The left fan of a spray tunnel carries a small tab that leans out over its rim. Nothing is mounted on the tab.

Datum: the fan's axis and the top face of its flange.
- The flange is 210 across, and the air opening inside it 180.
- Two pilot holes for 2.9 mm tapping screws lie 98 out from the axis, 11 either side of the tab's centreline.
- The tab must reach 150 from the axis and end 24 below the flange's top face.
- It must not cover the air opening.
- It carries its own weight, in fan vibration, spray and wash water.
- 12 a year.

Nothing is mounted on this tab, and the brief names nothing that it holds, guards or touches, so I find no job for it. Don't make it: leave out the tab, its two screws and their pilot holes in the fan's flange. All it would add is a thin strip with square corners that stands out 45 mm past the flange, where a sleeve or a hose can catch. The tab drawn here is only for the case that someone names a use that needs this reach, and whatever load comes with that use must be checked first. The brief still asks for the tab, so I put the choice to the lead engineer: strike it out, as I advise, or name its use.

With nothing to carry but itself, the tab can be light, and a light part also pulls less on its screws when the fan shakes. I cut a strip 34 mm wide from 1.21 mm 304 and give it a single bend.

The flat part starts 92 mm from the axis, 2 mm outside the air opening. It runs to 109 mm, so the bend lies 4 mm beyond the flange's rim and the strip sits flat on the flange. From there it slopes down at about 30° to the end point that is asked for.

Two 3.4 mm holes take the tapping screws. They are 22 mm apart across the strip, so the tab can't turn, and each has about 4 mm of metal to the nearest edge.

The part in build123d (millimetres):

```python
"""Fan tab."""

import math
from build123d import *

UP = Vector(0, 0, 1)
SIDES = (1, -1)
CUT = Mode.SUBTRACT


def edges_of(corners):
    return list(zip(corners, [*corners[1:], corners[0]]))


def normal_of(corners):
    return sum((a.cross(b) for a, b in edges_of(corners)), Vector()).normalized()


T_PANEL = 1.21
BEND_RATIO = 1.3
CLEAR = {3: 3.4, 4: 4.5, 5: 5.5, 6: 6.6, 8: 9, 10: 11, 12: 13.5}
FAN_BORE = 180
FAN_FLANGE = 210
FAN_TAB_SCREWS = [Pos(98, side * 11, T_PANEL) for side in SIDES]


def rounded_path(points, closed):
    """Lines through (x, y) points, with an arc at each corner that has a radius as its third number."""
    flat, stops = [Vector(p[0], p[1]) for p in points], []
    for k, (point, corner) in enumerate(zip(points, flat)):
        if len(point) < 3:
            stops.append([corner])
            continue
        a, b = (flat[k - 1] - corner).normalized(), (flat[(k + 1) % len(flat)] - corner).normalized()
        half, radius = math.radians(a.get_angle(b)) / 2, point[2]
        reach = radius / math.tan(half)
        stops.append([corner + a * reach, corner + (a + b).normalized() * (radius / math.sin(half) - radius), corner + b * reach])
    lines = [Edge.make_line(a[-1], b[0]) for a, b in edges_of(stops)[:None if closed else -1] if (a[-1] - b[0]).length > 1e-6]
    return lines + [Edge.make_three_point_arc(*stop) for stop in stops if len(stop) == 3]


def outline(points, plane=Plane.XY):
    """A closed sketch that faces the way its plane does."""
    anticlockwise = normal_of([Vector(p[0], p[1]) for p in points]).Z > 0
    face = Face(Wire(rounded_path(points if anticlockwise else points[::-1], True)))
    return plane.location * (face if face.normal_at().Z > 0 else -face)


def bent(points, t, plane):
    """The section of a bent strip whose metal lies left of the path. Corners without a radius get the brake's."""
    flat, near, far = [Vector(p[0], p[1]) for p in points], [], []
    lefts = [UP.cross(b - a).normalized() for a, b in zip(flat, flat[1:])]
    for k, (point, corner) in enumerate(zip(points, flat)):
        m, n = lefts[max(k - 1, 0)], lefts[min(k, len(lefts) - 1)]
        across, turn = corner + (m + n) * (t / (1 + m.dot(n))), math.copysign(t, m.cross(n).Z)
        radius = point[2] if len(point) > 2 else BEND_RATIO * t + max(turn, 0)
        count = 3 if 0 < k < len(lefts) else 2
        near.append((corner.X, corner.Y, radius)[:count])
        far.append((across.X, across.Y, radius - turn)[:count])
    return outline(near + far[::-1], plane)


def holes(places, d, reach=15):
    """Holes along each place's z, reaching so far to both sides of it."""
    with Locations(*places):
        Cylinder(d / 2, 2 * reach, mode=CUT)


with BuildPart() as tab:
    extrude(bent([(FAN_BORE / 2 + 2, 0), (FAN_FLANGE / 2 + 4, 0), (150, -24)], T_PANEL, Plane.XZ), 17, both=True)
    holes(FAN_TAB_SCREWS, CLEAR[3])

result = tab.part
```
